Two of these blades make one clockwise rotor (seen from above) of a 235 g drone with four rotors.

- Datum: the blade's pivot axis, on the flat top of an 18 mm motor bell. The rotor axis lies 5.2 mm away and the twin blade's pivot 10.4 mm.
- Pivot pin: 2.4 mm across, with 3.0 mm between the bell and the underside of a head 3.5 mm across and 1.3 high.
- Spin must open the blade, and a knock must fold it.
- Thrust a rotor: 0.58 N in hover; at full throttle 1.0 N near 8,600 rpm at the cell's nominal 3.7 V, and 1.2 N near 9,500 rpm on a full cell.
- Neighbouring rotor axes stand 184 mm away; discs must stay at least 25 mm apart.
- An anticlockwise version exists, and the two must not be confused.
- Fingers, grass and walls will be hit.
- 200,000 a year.

Nylon PA6 bends where stiffer plastics snap, which suits a blade that will hit walls. It is moulded in two halves that part along its edges, and those edges are left 0.6 mm blunt so that the mould fills.

The tip lies 68.5 mm from the pivot, so the rotor is 148 mm across and neighbouring discs keep 36 mm. The chord grows to 19.7 mm at 30 mm out and narrows to 7.2 mm at the tip. Pitch is about 50 mm a turn over the outer half. The thrust still has to be measured.

The root is an eye 6.4 mm across and 5 mm high. Its floor is 2.8 mm thick under a 3.0 mm pin, so the head never clamps it, and the head sits sunk inside. The blade weighs about 1.1 g, centred 34 mm from the rotor axis. At 9,500 rpm, the most a full cell gives, it pulls with some 37 N, about 3.5 MPa at the root.

One dimple near the eye identifies this hand.

The part in FreeCAD (millimetres):

```python
"""Blade A. For the rotors that turn clockwise."""

import FreeCAD as App
import Part
from FreeCAD import Vector
from math import hypot, radians, tan

EYE_D = 6.4
EYE_H = 5
EYE_BORE, EYE_SINK_D, EYE_FLOOR = 2.6, 3.9, 2.8
BLADE_ROWS = [(1.3, -2.6, 3.7, 2.6, 2.8, 2, 0), (4.5, -4.6, 4.1, 4.9, 2.3, 1.7, 0.2), (8, -6, 4.4, 6.8, 1.8, 1.4, 0.4), (14, -7.4, 4.8, 9.1, 0.9, 1.2, 0.7), (21, -8, 4.6, 10.9, 0.6, 1.1, 0.8),
              (30, -7.9, 4.4, 11.4, 0.3, 1, 0.8), (42, -7.3, 3.7, 10.8, 0.5, 0.9, 0.7), (55, -5.8, 3.1, 8.5, 1.1, 0.9, 0.5), (63, -4.6, 3, 5.9, 1.7, 0.8, 0.3), (68.5, -3.6, 3, 3.6, 2.2, 0.8, 0.2)]
BLADE_LAND = 0.6  # blunt edges that the mould can fill
MARKS, MARK_D, MARK_DEPTH = [(6, -1), (6, 1)], 1, 0.3


def cone(at, way, d, length, draft):
    """A boss or core pin that is d across at its foot and narrows along way."""
    foot, head = d / 2, d / 2 - length * tan(radians(draft))
    return Part.makeCone(foot, head, length, at, way)


def blend(rows, count):
    """Rows at even steps on curves that pass through the given ones and never overshoot them."""
    steps = [hypot(b[0] - a[0], max(abs(v - u) for u, v in zip(a[1:4], b[1:4]))) for a, b in zip(rows, rows[1:])]
    rates = [[(v - u) / h for u, v in zip(a, b)] for a, b, h in zip(rows, rows[1:], steps)]
    slopes = [rates[0], *([2 * p * q / (p + q) if p * q > 0 else 0 for p, q in zip(a, b)] for a, b in zip(rates, rates[1:])), rates[-1]]
    out = []
    for i in range(count):
        s, k = i * sum(steps) / (count - 1), 0
        while k < len(steps) - 1 and s > steps[k]:
            s, k = s - steps[k], k + 1
        t, h = s / steps[k], steps[k]
        out.append([(1 + 2 * t) * (1 - t) ** 2 * a + t * (1 - t) ** 2 * h * p + t * t * (3 - 2 * t) * b + t * t * (t - 1) * h * q for a, b, p, q in zip(rows[k], rows[k + 1], slopes[k], slopes[k + 1])])
    return out


def blade_line(row, lift):
    """Points across a blade from the leading edge; lift is 1 on the back, -1 on the face and 0 midway."""
    x, y0, z0, y1, z1, thick, camber = row
    stations = [(0, 0), (0.1, 0.7), (0.3, 1), (0.55, 0.85), (0.8, 0.45), (1, 0)]
    return [Vector(x, y0 + t * (y1 - y0), z0 + t * (z1 - z0) + 4 * camber * t * (1 - t) + lift * (BLADE_LAND + full * (thick - BLADE_LAND)) / 2) for t, full in stations]


def blade_rows():
    return blend(BLADE_ROWS, 20)


def blade_section(row):
    back, face = blade_line(row, 1), blade_line(row, -1)
    along = [float(i) for i in range(len(back))]
    back_curve, face_curve = Part.BSplineCurve(), Part.BSplineCurve()
    back_curve.interpolate(Points=back, Parameters=along)
    face_curve.interpolate(Points=face[::-1], Parameters=along)
    return Part.Wire([back_curve.toShape(), Part.makeLine(back[-1], face[-1]), face_curve.toShape(), Part.makeLine(face[0], back[0])])


def plain_blade():
    blade = Part.makeLoft([blade_section(row) for row in blade_rows()], True, False, False, 8)
    eye = [(0, 0), (EYE_D / 2 - 0.1, 0), (EYE_D / 2, EYE_H * 0.65), (EYE_D / 2 - 0.05, EYE_H - 0.3), (EYE_D / 2 - 0.3, EYE_H), (0, EYE_H)]
    outline = Part.makePolygon([Vector(x, 0, z) for x, z in [*eye, eye[0]]])
    blade = blade.fuse(Part.Face(outline).revolve(Vector(0, 0, 0), Vector(0, 0, 1), 360)).removeSplitter()
    bore = Part.makeCylinder(EYE_BORE / 2, EYE_H + 2, Vector(0, 0, -1))
    sink = Part.makeCylinder(EYE_SINK_D / 2, EYE_H, Vector(0, 0, EYE_FLOOR))
    return blade.cut(bore).cut(sink)


marks = 1

plain = plain_blade()
blade = plain
for x, y in MARKS[:marks]:
    upright = Part.makeLine(Vector(x, y, -10), Vector(x, y, 20))
    back = max(vertex.Z for vertex in upright.common(plain).Vertexes)
    blade = blade.cut(cone(Vector(x, y, back - MARK_DEPTH), Vector(0, 0, 1), MARK_D, 1, -10))

result = blade
Part.show(result)
```
